A pin joins a spring balancer to the two ears of a robot's lower arm. Datum is the middle plane of the balancer's bearing, whose inner ring is 40 mm in bore and 28 wide, with 1.1 mm chamfers. The right ear has a 48 mm bore from about 35 to 58 mm, then a recess 84 across with three M6 threads on a 66 mm circle. The left ear has a 40 mm bore from about 35 to 63 mm.

The pin goes in from the right, through the bearing, and must hold the inner ring in place. The balancer pulls with 36.5 kN when the arm leans forward and 31 kN when it leans back. Seen from the pin, these pulls are nearly opposite, so it bends to and fro in every cycle. 400 are needed each year.

Fatigue decides this pin. Half the mean pull, 16.9 kN, acts 32.5 mm from the shoulder beside the bearing, if each ear holds the pin at its middle. On a 40 mm section that is 16,900 × 32.5 / 6,283 = 87 MPa, fully reversed. I estimate that the shoulder endures about 140 in quenched and tempered 42CrMo4, so I turn it from that bar.

The steps let it go in from one side. The 48 mm shank fills the right ear and ends 14 mm from the middle plane, where the inner ring stops against it. The seat is 40.03 mm, a light press, and the nose drops to 39.96 to slide into the left ear. A 1 mm fillet eases the shoulder and still clears the ring's 1.1 mm chamfer.

An 8 mm flange, 82 across, lies in the recess. Its three M6 only keep the pin from moving along or turning; the ears carry the pull.

The part in CadQuery (millimetres):

```python
"""Eye pin. z = 0 is the outer face of its flange, 66 mm to the right of the bearing's middle plane, and z runs to the left."""

import cadquery as cq

PLAY = 0.02  # off the radius of a spigot
TIGHT = 0.015  # on the radius of a pressed seat
CLEAR = {3: 3.4, 4: 4.5, 5: 5.5, 6: 6.6, 8: 9, 10: 11, 12: 13.5, 16: 17.5, 20: 22, 24: 26}

EYE_BEARING = (40, 80, 28)
EARS = (30, 58, 56)  # from the bearing's middle plane: where the cut of the right ear's bore ends, and the floor of its recess; then the ear's radius
EYE_PIN_SCREWS = (66, 3, 6)
EYE_PIN_FLANGE = 82
EYE_PIN_SHANK = (48, 8 + EARS[1] - EYE_BEARING[2] / 2)  # diameter, and the shoulder that the bearing is pressed up to
EYE_PIN_FILLET = 1

flange = EYE_PIN_FLANGE / 2
shank = EYE_PIN_SHANK[0] / 2 - PLAY
seat = EYE_BEARING[0] / 2 + TIGHT
spigot = EYE_BEARING[0] / 2 - PLAY
shoulder = EYE_PIN_SHANK[1]
end = 2 * EARS[1] + 12

EYE_PIN_PROFILE = [
    (0, 0),
    (flange - 0.5, 0),
    (flange, 0.5),
    (flange, 8 - 0.5),
    (flange - 0.5, 8),
    (shank, 8),
    (shank, shoulder - 0.5),
    (shank - 0.5, shoulder),
    (seat, shoulder),
    (seat, shoulder + EYE_BEARING[2] + 2),
    (spigot, shoulder + EYE_BEARING[2] + 3),
    (spigot, end - 1.5),
    (spigot - 1.5, end),
    (0, end),
]

pin = cq.Workplane("XZ").polyline(EYE_PIN_PROFILE).close().revolve(360, (0, 0, 0), (0, 1, 0))

# the root of the bearing seat
pin = pin.edges(
    cq.selectors.BoxSelector(
        (-seat - 1, -seat - 1, shoulder - 0.1),
        (seat + 1, seat + 1, shoulder + 0.1),
        boundingbox=True,
    )
).fillet(EYE_PIN_FILLET)

# screw holes through the flange
pin = (
    pin.faces("<Z")
    .workplane(origin=(0, 0, 0))
    .polarArray(EYE_PIN_SCREWS[0] / 2, 0, 360, EYE_PIN_SCREWS[1])
    .hole(CLEAR[EYE_PIN_SCREWS[2]], 9)
)

result = pin
```
